The hull of our robot needs a removable lid that keeps rain out and carries the switch panel. Ten a year.

x runs back from the front axle, y to the right, z up from the hull's rim. The rim is 186 mm wide outside and runs from x 34 to 422. Its foam gasket should be squeezed to 4 mm. Four M4 standoffs end at z 4, at x 17 and 428, y ±58. Beyond the rim's ends lie plates at z -6. Beside the hull are belt rails with their tops at z -18.2, and belts from y ±99 outward. Stay between x -10 and 448.

Openings: breaker 17 × 34 mm at (88, 6); 16 mm stop button (144, 26) and charging socket (144, -37); 6 mm toggle (112, 18) and aerial (14, 79); seven 5 mm lamps at x 171, y -45 to 39.

A shallow tray turned upside down sheds water past the gasket instead of onto it. I cut it from 1.5 mm 5052-H32, which folds to a 1.5 mm inside radius without cracking, bend down four flanges and paint it.

The top is 444 × 191 mm. That leaves 188 mm between the side flanges, 1 mm of play on each side of the hull, and 3.5 mm to the belts. The side flanges are 23 mm deep, so they overlap the rim by 17.5 mm and stop 0.7 mm above the belt rails. The end flanges are only 11 mm deep, because the plates there lie higher; they clear them by 0.5 mm.

The cover rests on the four standoffs, which set the gasket's squeeze however hard the screws are tightened. All panel openings are lasered in the flat blank, 0.2 mm over the size of their round fittings. The flanges stop short of the corners, so nothing needs welding.

CAD program (CadQuery, mm):

```python
"""Deck cover."""

import cadquery as cq

CLEAR = {2.5: 2.9, 3: 3.4, 4: 4.5, 5: 5.5, 6: 6.6, 8: 9}
SHEET = 1.5
DECK_X = (0, 444)
DECK_W = 191
DECK_SKIRT = 23
DECK_LIP = 11
DECK_SCREWS = [(x, y) for x in (17, 428) for y in (-58, 58)]
BREAKER, TOGGLE, STOP_BUTTON, CHARGE_SOCKET, AERIAL = (88, 6), (112, 18), (144, 26), (144, -37), (14, 79)
LAMPS = [(171, -45 + 14 * k) for k in range(7)]


def bent(plane, width, depth, thickness, radius):
    """The section of a sheet with both sides bent down, with that inner radius."""
    outer = radius + thickness
    return (
        cq.Workplane(plane)
        .moveTo(-width / 2, -depth)
        .vLineTo(-outer)
        .tangentArcPoint((outer, outer))
        .hLineTo(width / 2 - outer)
        .tangentArcPoint((outer, -outer))
        .vLineTo(-depth)
        .hLine(-thickness)
        .vLineTo(-outer)
        .tangentArcPoint((-radius, radius))
        .hLineTo(-width / 2 + outer)
        .tangentArcPoint((-radius, -radius))
        .vLineTo(-depth)
        .close()
    )


DECK_L, DECK_MID = DECK_X[1] - DECK_X[0], sum(DECK_X) / 2
DECK_HOLES = [(CLEAR[4], DECK_SCREWS), (6.2, [TOGGLE, AERIAL]), (16.2, [STOP_BUTTON, CHARGE_SOCKET]), (5.2, LAMPS)]
BREAKER_CUT = (17, 34)


def make_deck_cover():
    """Its top lies on z = 0, 5.5 above the hull's rim, and its middle on x = 0, 222 behind the front axle."""
    across = bent("YZ", DECK_W, DECK_SKIRT, SHEET, SHEET).extrude(DECK_L / 2 - 2 * SHEET, both=True)
    along = bent("XZ", DECK_L, DECK_LIP, SHEET, SHEET).extrude(DECK_W / 2 - 2 * SHEET, both=True)
    deck = across.union(along)
    for d, points in DECK_HOLES:
        places = [(x - DECK_MID, y) for x, y in points]
        deck = deck.cut(cq.Workplane("XY").pushPoints(places).circle(d / 2).extrude(-SHEET))
    breaker = cq.Workplane("XY").center(BREAKER[0] - DECK_MID, BREAKER[1]).rect(*BREAKER_CUT).extrude(-SHEET)
    return deck.cut(breaker)


result = make_deck_cover()
```
